A manipulator's forearm hangs from its elbow spindle by one horizontal plate, which also carries the elbow's brake and end stop. Origin: the elbow's axis at the plate's top face, with x toward the tool.

- Above: the spindle's flange, 110 mm across, with four M12 threads on an 86 mm circle at 45° and a 29.5 mm spigot 5 mm long.
- Below: the forearm's two upright cheeks, with outer faces at y = ±52.5.
- Brake caliper: M8 threads at (±40, 115). Its round actuator, 55.6 mm across, passes down through the plate at (0, 119). It must slide off in +y with the forearm in place.
- A hardened 20 mm stop pin stands at (-80, 0) and takes 12 kN sideways, 12 mm above the plate. A collar, 36 mm across and 10 mm high, is welded under the plate and lengthens the pin's seat.
- The forearm loads the joint with 2.4 kN m.
- Forty are needed yearly.

Everything here meets a flat top or a flat underside, so the part is a 15 mm S355 plate, laser-cut and welded onto the cheeks. It is 117 mm wide over them, which leaves 6 mm on each side for a fillet weld.

The 2.4 kN m puts about 20 kN on each M12 screw, well within a class 10.9 screw's preload. A 30 mm hole takes the spigot.

The actuator's opening is a slot 57 mm wide that runs out through the plate's edge. A closed hole would trap the caliper on its disc. The two arms beside the slot carry the caliper's screws, with 7 mm of metal round each hole.

A narrowing tail reaches back to the stop pin. In the plate's 15 mm alone, the pin would press on its hole with about 350 N/mm², which is the steel's yield. With the collar the seat is 25 mm long, and the pressure about 165 N/mm². The pin's hole is reamed through both after welding for a press fit, because welding would move a finished one.

The model, in FreeCAD:

```python
"""Root plate. Here z = 0 is the middle of the elbow's brake disc, 30 above the plate's top face."""

import math

import FreeCAD as App
import Part
from FreeCAD import Vector

SEAT_GRIP = 0.04  # the stop pin's hole is so much smaller than the pin
DEEP_JAW = 30
KNEE_DISC_R = 105
KNEE_STOP_R = 80
GOOSE_D = 88.9
ROOT_T = 15
CHEEK_T = 8
ROOT_TOP = -DEEP_JAW
ROOT_BOTTOM = ROOT_TOP - ROOT_T
CLEARANCE = {3: 3.4, 4: 4.5, 5: 5.5, 6: 6.6, 8: 9, 10: 11, 12: 13.5}
X, Z = Vector(1, 0, 0), Vector(0, 0, 1)


def circle_of(count, d, z, first=0):
    angles = [math.radians(first + 360 * k / count) for k in range(count)]
    return [Vector(d / 2 * math.cos(a), d / 2 * math.sin(a), z) for a in angles]


# the caliper's place, at the disc's rim
KNEE_BRAKE = App.Placement(Vector(0, 0, 0), App.Rotation(Z, 90)) * App.Placement(Vector(KNEE_DISC_R, 0, 0), App.Rotation(X, 180))
ACTUATOR_X = 14
ACTUATOR_D = 56
KNEE_DOWEL = (20, 50)
KNEE_DOWEL_HOLE = KNEE_DOWEL[0] - SEAT_GRIP

CALIPER_HOLES = [(10, y) for y in (-40, 40)]
BRAKE_SCREWS = [KNEE_BRAKE.multVec(Vector(x, y, DEEP_JAW + ROOT_T)) for x, y in CALIPER_HOLES]
ROOT_SCREWS = circle_of(4, 86, ROOT_BOTTOM, 45)


def plate_outline(points, z):
    """A polygon through (x, y) or (x, y, corner radius)."""
    corners, turns, edges = [Vector(p[0], p[1], z) for p in points], [], []
    for before, here, after, point in zip(corners[-1:] + corners[:-1], corners, corners[1:] + corners[:1], points):
        come, go = (here - before).normalize(), (after - here).normalize()
        radius, half = sum(point[2:]), come.getAngle(go) / 2
        cut = radius * math.tan(half)
        middle = here + (go - come).normalize() * (radius / math.cos(half) - radius)
        turns.append((here - come * cut, middle, here + go * cut))
    for (start, middle, end), (following, _, _) in zip(turns, turns[1:] + turns[:1]):
        if not start.isEqual(end, 1e-7):
            edges.append(Part.Arc(start, middle, end).toShape())
        edges.append(Part.LineSegment(end, following).toShape())
    return Part.Face(Part.Wire(edges))


def holes(d, places):
    """Cutters for holes through the plate, from places on its bottom face."""
    return [Part.makeCylinder(d / 2, ROOT_T + 1, p - Z * 0.5) for p in places]


def slot(width, y_start, y_end):
    """Cutter for a slot along y, with its round end's centre at y_start."""
    r, z = width / 2, ROOT_BOTTOM - 0.5
    left, right = Vector(-r, y_start, z), Vector(r, y_start, z)
    round_end = Part.Arc(left, Vector(0, y_start - r, z), right).toShape()
    sides = Part.makePolygon([right, Vector(r, y_end, z), Vector(-r, y_end, z), left])
    return Part.Face(Part.Wire([round_end] + sides.Edges)).extrude(Z * (ROOT_T + 1))


wide, out, back = GOOSE_D / 2 + CHEEK_T + 6, KNEE_DISC_R + 24, -KNEE_STOP_R - 24
outline = [(back, -18, 12), (-58, -wide, 10), (62, -wide, 6), (62, wide, 6), (52, wide + 10, 6), (52, out, 8), (-52, out, 8), (-52, wide + 4, 10), (back, 18, 12)]
plate = plate_outline(outline, ROOT_BOTTOM).extrude(Z * ROOT_T)

cutters = holes(30, [Vector(0, 0, ROOT_BOTTOM)])
cutters += holes(KNEE_DOWEL_HOLE, [Vector(-KNEE_STOP_R, 0, ROOT_BOTTOM)])
actuator_y = KNEE_DISC_R + ACTUATOR_X + ACTUATOR_D / 2
cutters.append(slot(ACTUATOR_D + 1, actuator_y - ACTUATOR_D / 2, actuator_y + ACTUATOR_D / 2))  # open, so that the caliper slides off its disc
cutters += holes(CLEARANCE[12], ROOT_SCREWS)
cutters += holes(CLEARANCE[8], BRAKE_SCREWS)

result = plate.cut(cutters)
Part.show(result)
```
